- Catches waste drops from a moving outlet and leads them to a drain hose.
- Hangs on an upright steel wall. Datum: the wall's front face, the middle of its width, and the rim level.
- Two M3 threads in the wall, 4.5 below the rim, at x = -108.5 and x = 105.
- The outlet stands over it anywhere from x = -100 to x = 90, 11 in front of the wall. The head's underside is 20 above the rim.
- A tube rack stands 23 in front of the wall and must not be touched.
- Hose: 1/4 inch bore, pushed on from below near the right end. With no hose on, the waste must fall straight down into a pan.
- Water-based buffers, some with alcohol, 0 to 40 °C. It has to come off for washing.
- 1,000 pieces a year.

It must drain itself, stand buffers and alcohol, and hold a hose. Polypropylene does this, and a mould makes channel and hose barb in one piece without a joint to leak.

The channel runs from x = -101 to 99 with 1.6 mm walls. Its depth grows from 13 to 27 mm, a fall of 4 degrees toward the right. It also widens from 16 to 20 mm, which leaves 3 mm to the rack.

The channel misses the left end of the outlet's travel: its inside begins at x = -99.4, so a drop that falls at x = -100 lands on the end wall. It can't begin further left, since a 13.5 mm tube eye on the left screw stands less than 1 mm from its end. So the collector's programmer is asked to let liquid run only with the outlet at x = -97 or further right, which keeps a 3.6 mm drop inside; the first tubes stand at x = -80, so none is lost.

The spigot points down at x = 90. It has a 4.2 mm bore and two barbs, 7.8 mm at their widest and tapering to 6.2 mm, so a 6.35 mm hose starts easily and then grips. Split slides in the mould form these barbs.

At each end a 2.5 mm ear has a slot open at the bottom. The trough hooks over its loosened screws and lifts off for washing.

The left slot is 3.4 mm wide and locates the trough; the right one is 5 mm wide. With two 3.4 mm slots, the 213.5 mm between them could be out by only 0.4 mm, but from 20 to 40 °C polypropylene grows about 0.5 mm more than the steel wall, and moulding adds its own error. The wider slot allows 1.2 mm, which leaves 0.7 mm, or 0.3%, for moulding. Its upper edge is flat and as high as the left one's, 1.7 mm over the screw's centre, so the trough hangs level and a 5.7 mm screw head laps that edge by over 1 mm.

The part in FreeCAD (millimetres):

```python
"""Trough."""

import math
import FreeCAD as App
import Part
from FreeCAD import Vector

UP = Vector(0, 0, 1)
DOWN = Vector(0, 0, -1)
DRAFT = 0.6
M3_CLEAR = 3.4
TROUGH_X = (-101, 99)
TROUGH_OUT = (16, 20)
TROUGH_DEEP = (13, 27)
TROUGH_WALL = 1.6
TROUGH_SCREWS_X, TROUGH_SCREW_DROP, TROUGH_EAR_T = (-108.5, 105), 4.5, 2.5
TROUGH_SLOTS = (M3_CLEAR, 5)  # the left one locates the trough; the right one lets it grow on the steel wall
SPIGOT_AT, SPIGOT_D, SPIGOT_BORE, SPIGOT_NECK = (90, -15), 6.6, 4.2, 3  # over the pan, which takes the waste if no hose is on
BARBS, BARB_D, BARB_L, BARB_TAPER = 2, 7.8, 4.5, 10  # for 1/4 inch drain hose


def outline(points, r=0):
    """A closed wire through its corners, which are rounded if r is given."""
    if not r:
        return Part.makePolygon([*points, points[0]])
    corners = []
    for a, p, b in zip([points[-1], *points[:-1]], points, [*points[1:], points[0]]):
        u = (a - p).normalize()
        v = (b - p).normalize()
        half = u.getAngle(v) / 2
        middle = (u + v).normalize()
        reach = r / math.tan(half)
        corners.append((p + u * reach, p + middle * (r / math.sin(half) - r), p + v * reach))
    edges = []
    for corner, following in zip(corners, [*corners[1:], corners[0]]):
        edges.append(Part.Arc(*corner).toShape())
        edges.append(Part.LineSegment(corner[2], following[0]).toShape())
    return Part.Wire(edges)


def block(x0, x1, y0, y1, z0, z1, draft=0):
    """A pad or pocket that starts at z0 and narrows by its draft toward z1."""
    x0, x1 = min(x0, x1), max(x0, x1)
    sections = []
    for z in (z0, z1):
        t = abs(z - z0) * tan(draft)
        sections.append(outline([
            Vector(x0 + t, y0 + t, z),
            Vector(x1 - t, y0 + t, z),
            Vector(x1 - t, y1 - t, z),
            Vector(x0 + t, y1 - t, z),
        ]))
    return Part.makeLoft(sections, True, True)


def boss(start, way, d, length, draft=0):
    """A round pad that narrows by its draft along way."""
    if draft:
        return Part.makeCone(d / 2, d / 2 - length * tan(draft), length, Vector(*start), way)
    return Part.makeCylinder(d / 2, length, Vector(*start), way)


def tan(degrees):
    return math.tan(math.radians(degrees))


def trough_body(inset):
    (x0, x1), (shallow, deep), (narrow, wide) = TROUGH_X, TROUGH_DEEP, TROUGH_OUT
    slope = (narrow - wide) / (x1 - x0 - 2 * inset)
    sections = []
    for z in (0, -deep - 2):
        t = -z * tan(1)
        left, right, back = x0 + inset + t, x1 - inset - t, -inset - t
        front = inset - narrow + t * math.hypot(1, slope)
        sections.append(outline([
            Vector(left, back, z),
            Vector(left, front + slope * t, z),
            Vector(right, front + slope * (right - x0 - inset), z),
            Vector(right, back, z),
        ], 3 - inset - t))
    body = Part.makeLoft(sections, True, True)
    side = outline([
        Vector(x0, 0, 1),
        Vector(x0, 0, inset - shallow),
        Vector(x1, 0, inset - deep),
        Vector(x1, 0, 1),
    ])
    return body.common(Part.Face(side).extrude(Vector(0, -wide, 0)))


def hook(x, slot):
    """The cutter for a screw slot that is open at the bottom."""
    r = M3_CLEAR / 2
    c = slot / 2 - r
    z = -TROUGH_SCREW_DROP
    k = r * math.sqrt(0.5)
    left, right = Vector(x - slot / 2, 0, z), Vector(x + slot / 2, 0, z)
    top_left, top_right = Vector(x - c, 0, z + r), Vector(x + c, 0, z + r)
    low_left, low_right = Vector(x - slot / 2 - 0.1, 0, 2 * z), Vector(x + slot / 2 + 0.1, 0, 2 * z)
    edges = [
        Part.LineSegment(low_left, left).toShape(),
        Part.Arc(left, Vector(x - c - k, 0, z + k), top_left).toShape(),
    ]
    if slot > M3_CLEAR:
        edges.append(Part.LineSegment(top_left, top_right).toShape())
    edges += [
        Part.Arc(top_right, Vector(x + c + k, 0, z + k), right).toShape(),
        Part.LineSegment(right, low_right).toShape(),
        Part.LineSegment(low_right, low_left).toShape(),
    ]
    return Part.Face(Part.Wire(edges)).extrude(Vector(0, -TROUGH_EAR_T, 0))


BARB_Z = -TROUGH_DEEP[1] - SPIGOT_NECK
SPIGOT_TIP = BARB_Z - BARBS * BARB_L

trough = trough_body(0)
for x, end, slot in zip(TROUGH_SCREWS_X, TROUGH_X, TROUGH_SLOTS):
    way = math.copysign(1, x)
    ear = block(end - way * 3, x + way * 5, -TROUGH_EAR_T, 0, 0, -2 * TROUGH_SCREW_DROP, DRAFT)
    trough = trough.fuse(ear.cut(hook(x, slot)))  # the ears hook over their screws
trough = trough.fuse(boss((*SPIGOT_AT, BARB_Z), UP, SPIGOT_D, SPIGOT_NECK + 2))
for k in range(BARBS):
    trough = trough.fuse(boss((*SPIGOT_AT, BARB_Z - k * BARB_L), DOWN, BARB_D, BARB_L, BARB_TAPER))
trough = trough.cut(trough_body(TROUGH_WALL))
trough = trough.cut(boss((*SPIGOT_AT, 4 - TROUGH_DEEP[1]), DOWN, SPIGOT_BORE, 4 - TROUGH_DEEP[1] - SPIGOT_TIP, DRAFT))

result = trough.removeSplitter()
Part.show(result)
```
